This is one of twelve identical coils in a servo motor, four in series to each phase. The tooth inside it carries 1.3 mWb peak at 167 Hz, and the coil should give about 16.3 V rms from that. It carries 17.4 A all day and 52 A in bursts. Keep it under 0.035 ohm cold.

It is wound on a barrel 12.7 mm wide and 104.6 long with 2 mm corners, between cheeks 36.95 and 53.25 mm from the motor's axis. The next coil is 30 degrees round, so stay on your side of the plane halfway.

Both ends go to a board behind the coil, through 2.1 mm holes 55.2 mm from the axis as measured along the tooth's centre line, 7.23 mm to one side of that line and 9.03 to the other. The board's far face is 60.6 mm from the barrel's middle. On their way the ends pass the outer cheek through two notches in line with the holes. These are 1.72 mm wide, to grip the wire, and open to the rear from 51.4 mm behind the barrel's middle. The winding may reach 140 C. Yearly need: 120,000.

The voltage sets the turns: 16.3 / (4.44 × 167 × 0.0013) = 17.

The room sets the wire. Enamelled copper of 1.7 mm measures 1.76 over the enamel, and nine lie side by side at 1.8 mm pitch in the 16.3 mm between the cheeks. Nine turns below and eight above make the seventeen, and the upper layer stays 0.2 mm short of the halfway plane. A full third layer would not fit.

The wire is about 4.1 m long with a section of 2.27 mm², so it has 0.0172 × 4.1 / 2.27 = 0.031 ohm. At 17.4 A it carries 7.7 A/mm².

A CNC winder lays it turn by turn, since wires that cross at random would waste the room. Both ends leave at the rear, step outward with 2.5 mm bends and stand up straight. They reach 1.2 mm past the board for soldering, and their tips are pointed to find the holes.

The model, in build123d:

```python
"""Stator coil. Seventeen turns of enamelled wire in two layers; both ends stand up to the connection board."""

import math
from build123d import *

LEAD_IN = 0.5
STACK_L = 100
TOOTH_W = 10.5
SHOE_R = 36
YOKE_FLAT = 54.4
BOBBIN_WALL = 1
BOBBIN_PLAY = 0.1
BOBBIN_END_PLAY, BOBBIN_END_WALL, BARREL_CORNER = 0.4, 1.9, 2
BOBBIN_REAR = 59
BOBBIN_TOP = YOKE_FLAT - 2 * BOBBIN_PLAY
BARREL_R = TOOTH_W / 2 + BOBBIN_PLAY + BOBBIN_WALL
BARREL_END = STACK_L / 2 + BOBBIN_END_PLAY + BOBBIN_END_WALL
COPPER_D, ENAMEL = 1.7, 0.03
WIRE_D, WIRE_PITCH, ROWS = COPPER_D + 2 * ENAMEL, 1.8, 9  # 9 turns below and 8 above: 68 turns a phase, 0.9 N m/A, and 44 N m at 52 A
LAYER_R = (BARREL_R + WIRE_D / 2, BARREL_R + WIRE_D / 2 + WIRE_PITCH)
ROW_R = [(SHOE_R + BOBBIN_TOP) / 2 + (k - (ROWS - 1) / 2) * WIRE_PITCH for k in range(ROWS)]
JOG_START, JOG_ANGLE, JOG_R, JOG_X = 51.8, 36, 2.5, 55.2  # each end of a coil steps out through a notch in the outer cheek
BOARD_T = 1.6
COIL_END = BOBBIN_REAR + BOARD_T + 1.2


def lean(height, angle):
    return height * math.tan(math.radians(angle))


def straights(corners):
    """What stays straight of a wire through corners (place, radius of the bend there)."""
    ways = [(b - a).normalized() for (a, _), (b, _) in zip(corners, corners[1:])]
    reach = [0, *(lean(r, u.get_angle(v) / 2) for (_, r), u, v in zip(corners[1:], ways, ways[1:])), 0]
    return [(corners[k][0] + way * reach[k], corners[k + 1][0] - way * reach[k + 1]) for k, way in enumerate(ways)]


def bent_wire(corners, d):
    runs = straights(corners)
    with BuildPart() as wire:
        with BuildLine() as path:
            for (start, end), (following, _) in zip(runs, runs[1:]):
                Line(start, end)
                TangentArc(end, following, tangent=end - start)
            Line(*runs[-1])
        with BuildSketch(Plane(runs[0][0], z_dir=runs[0][1] - runs[0][0])):
            Circle(d / 2)
        sweep(path=path.wire())
    return wire.part


def coil_tail(y):
    """An end of the coil, from the slot through its notch to the board."""
    out = JOG_START + (JOG_X - ROW_R[-1]) / lean(1, JOG_ANGLE)
    return [(Vector(ROW_R[-1], y, -JOG_START), JOG_R), (Vector(JOG_X, y, -out), JOG_R), (Vector(JOG_X, y, -COIL_END), 0)]


def coil_corners():
    """The wire's corners in the order of winding. It runs forward on the +y side, and back on the other."""
    low, high = LAYER_R
    runs = [(ROW_R[k], side * low) for k in reversed(range(ROWS)) for side in (1, -1)]
    runs += [(ROW_R[k + (side < 0)], side * high) for k in range(ROWS - 1) for side in (1, -1)]
    corners = coil_tail(low)[::-1]
    for one, other in zip(runs, runs[1:]):
        z = math.copysign(BARREL_END - BARREL_R + abs(other[1]), one[1])
        corners += [(Vector(x, y, z), BARREL_CORNER - BARREL_R + abs(y)) for x, y in (one, other)]
    return corners + coil_tail(-high)


with BuildPart() as coil:
    add(bent_wire(coil_corners(), WIRE_D))
    chamfer(coil.edges().group_by(Axis.Z)[0], LEAD_IN)

result = coil.part
```
